- Distance piece round an M6 screw. Four of them hold a motor plate above a belt reducer; the same piece also spaces a sheet-metal post from a steel plate.
- Faces to be held apart: 46 mm, parallel, the same within each set of four.
- Below: an aluminium body with an M6 thread. Above: an 8 mm steel plate with slots 6.6 mm wide.
- Load: the belt pulls the motor plate sideways with about 450 N at peak torque, shared by four. The screw clamps with about 9 kN.
- Room: 9 mm round the screw's axis, as the belt and its fence pass there. A printed fence is pushed over two of the posts by hand; its sleeves have a bore of 14.2 mm.
- Indoors, some damp.
- 960 a year.

Turned from bar in free-cutting steel: a plain sleeve comes off a lathe complete, and both faces are cut square to the bore, which keeps the motor parallel to its pulley.

The outside is 14 mm. That stays well inside the 9 mm radius and bridges the 6.6 mm slot with 3.3 mm of end face on each side. The bore is 6.6 mm, a free fit on M6. The end face has 103 mm², of which 53 mm² bear beside the slot, so 9 kN of clamping gives up to 170 MPa.

The belt's share is 450 / 4 = 113 N on a 46 mm lever, or 5 N m. The clamped post only tips at about 9 kN x 6.6 mm = 59 N m, so the screw itself is not bent. In the fence's 14.2 mm sleeves the post has 0.2 mm of play, so the outside can't grow. The outer edges are broken by 0.4 mm so that the fence slides on. Zinc plating keeps off rust.

The part in FreeCAD (millimetres):

```python
"""Motor post."""

import FreeCAD as App
import Part
from FreeCAD import Vector

CLEAR = {3: 3.4, 4: 4.5, 5: 5.5, 6: 6.6, 8: 9, 10: 11, 12: 13.5}
POST_D = 14
POST_L = 46


def turned(profile):
    """A solid of revolution about z from corners (radius, z)."""
    points = [Vector(r, 0, z) for r, z in profile]
    face = Part.Face(Part.makePolygon(points + points[:1]))
    return face.revolve(Vector(0, 0, 0), Vector(0, 0, 1), 360)


def sleeve(d, bore, length, edge=0.4):
    return turned([(bore / 2, 0), (d / 2 - edge, 0), (d / 2, edge), (d / 2, length - edge), (d / 2 - edge, length), (bore / 2, length)])


post = sleeve(POST_D, CLEAR[6], POST_L)

result = post
Part.show(result)
```
